- Job: the soft end of a 30 mm vacuum gripper for smooth plastic mouldings. It seals on the work and carries the lift.
- Datum: a flat metal face, 12.8 mm across, on which the part bears.
- A metal spigot stands out below the datum: stem 6 mm across to 3 mm down, then a flat-backed head of 11 mm with a 0.7 mm rim, tapering to a 5 mm nose at 6.2 mm. Air leaves through a 3 mm bore in the nose.
- A spanner works on 13 mm flats just above the datum.
- The free sealing edge lies at most 11.5 mm below the datum.
- Loads: 34 N of holding force at -0.7 bar; 70 N straight pull off the spigot; 10 N push.
- It sinks 3 mm at most, tilts 4°, and keeps the metal off the work.
- Work up to 120 °C; no dark marks.
- Replaced with the spigot left in place.
- 20,000 a year.

Hot work and the ban on dark marks lead to translucent silicone, pressed in a two-plate mould that parts at the lip's outer edge, clear of the sealing band.

The seat copies the spigot but smaller: neck 5.5 mm, groove 10.5 mm, and 3.2 mm of rubber for the 3 mm stem. The stretch seals and the groove hooks behind the head. The 7.5 mm port opens by 40% to release the mould's core.

The hub is moulded 12.8 mm across, to match the metal face. From there the skirt thins from about 4.7 mm to 0.8 mm at the lip: stiff at the root against drawing in, soft at the edge.

Six pads, 2.2 mm above the free lip, end the stroke. With 0.3 mm of squeeze the nose stays 0.8 mm off the work. Twelve 0.6 mm nubs farther out keep air paths open under the flattened skirt. The 70 N pull needs a test.

The model, in build123d:

```python
"""Cup."""

from build123d import *

STEM_L = 3
HEAD_D = 11  # its flat back carries the pull
HEAD_H = 3.2
HEAD_RIM_H = 0.7
HEAD_R = 0.4  # no edge may cut the silicone
NOSE_D = 5  # tip of the lead-in cone, which enters the unstretched neck
LIP_D = 30
LIP_T = 0.8
LIP_R = 0.3
LIP_BAND = 0.8  # flat sealing band
CUP_H = 9.5
HUB_D = 12.8
SKIRT_H = 7.5  # where the skirt meets the hub; the thick root keeps the lip from drawing in under load
SKIRT_R = 18  # dome of the skirt's back
BLEND_R = 2
CHAMBER_H = 3.4  # at the port's edge
PORT_D = 7.5  # stretches by less than half to strip off the mould's core
EDGE_R = 0.3  # on port and pads
NECK_D = 5.5
NECK_CHAMFER = 0.5
NECK_SQUEEZE = 0.2  # lengthwise, between the spigot's head and the metal face above
GROOVE_D = 10.5
NUB_COUNT = 12
NUB_CIRCLE_D = 18.5
NUB_D = 2
NUB_H = 0.6
NUB_ANGLE = 12  # from the X axis, for nubs and pads alike
PAD_COUNT = 6
PAD_CIRCLE_D = 10.5
PAD_D = 2
PAD_GAP = 2.2  # above the free lip
HEAD_Z = -STEM_L
CONE_Z = HEAD_Z - HEAD_RIM_H
NOSE_Z = HEAD_Z - HEAD_H
LIP_Z = -CUP_H
ROOF_Z = LIP_Z + CHAMBER_H
ROOT_Z = LIP_Z + SKIRT_H
PAD_Z = LIP_Z + PAD_GAP


def rim(part, diameter, z):
    """The circular edges of that diameter at that level."""
    circles = part.edges().filter_by(GeomType.CIRCLE)
    return circles.filter_by(lambda e: abs(2 * e.radius - diameter) < 0.01 and abs(e.arc_center.Z - z) < 0.01)


def button(stem_d, head_d, top):
    """Half section of a stem with a conical head: the spigot's seat in the cup."""
    tip_r = (NOSE_D + head_d - HEAD_D) / 2
    with BuildSketch(Plane.XZ) as section:
        Polygon((0, top), (0, NOSE_Z), (tip_r, NOSE_Z), (head_d / 2, CONE_Z), (head_d / 2, HEAD_Z),
                (stem_d / 2, HEAD_Z), (stem_d / 2, top), align=None)
        fillet(section.vertices().group_by(Axis.X)[-1], HEAD_R)
    return section.sketch


band, roof = Vector(LIP_D / 2 - LIP_BAND, LIP_Z), Vector(PORT_D / 2, ROOF_Z)
lip, root = Vector(LIP_D / 2, LIP_Z + LIP_T), Vector(HUB_D / 2, ROOT_Z)
with BuildPart() as cup:
    # Hub and domed skirt, which thins toward the lip over a conical working face
    with BuildSketch(Plane.XZ):
        with BuildLine():
            Polyline(root, (HUB_D / 2, NECK_SQUEEZE), (0, NECK_SQUEEZE), (0, ROOF_Z), roof, band, (LIP_D / 2, LIP_Z), lip)
            RadiusArc(root, lip, SKIRT_R)
        make_face()
    revolve(axis=Axis.Z)
    fillet(rim(cup, HUB_D, ROOT_Z), BLEND_R)
    fillet(rim(cup, LIP_D, LIP_Z + LIP_T), LIP_R)

    # Neck with its lead-in, and the groove for the head
    revolve(button(NECK_D, GROOVE_D, NECK_SQUEEZE), axis=Axis.Z, mode=Mode.SUBTRACT)
    chamfer(rim(cup, NECK_D, NECK_SQUEEZE), NECK_CHAMFER)

    # Port, from the chamber into the groove
    with BuildSketch(Plane.XY.offset(ROOF_Z)):
        Circle(PORT_D / 2)
    extrude(amount=CONE_Z - ROOF_Z, mode=Mode.SUBTRACT)
    fillet(rim(cup, PORT_D, ROOF_Z), EDGE_R)

    # Stop pads
    with BuildSketch(Plane.XY.offset(PAD_Z)):
        with PolarLocations(PAD_CIRCLE_D / 2, PAD_COUNT, NUB_ANGLE):
            Circle(PAD_D / 2)
    extrude(amount=ROOF_Z - PAD_Z)
    fillet(rim(cup, PAD_D, PAD_Z), EDGE_R)

    # Nubs: ball caps that stand square on the working face
    ball_r = (NUB_D**2 / 4 + NUB_H**2) / (2 * NUB_H)
    slope = (band - roof).normalized()
    inward = slope.rotate(Axis.Z, 90)
    centre = roof + slope * (NUB_CIRCLE_D / 2 - roof.X) / slope.X + inward * (ball_r - NUB_H)
    with PolarLocations(centre.X, NUB_COUNT, NUB_ANGLE), Locations(Location((0, 0, centre.Y), (0, inward.get_angle(Vector(0, 1)), 0))):
        Sphere(ball_r, arc_size2=0, align=None)

result = cup.part
```
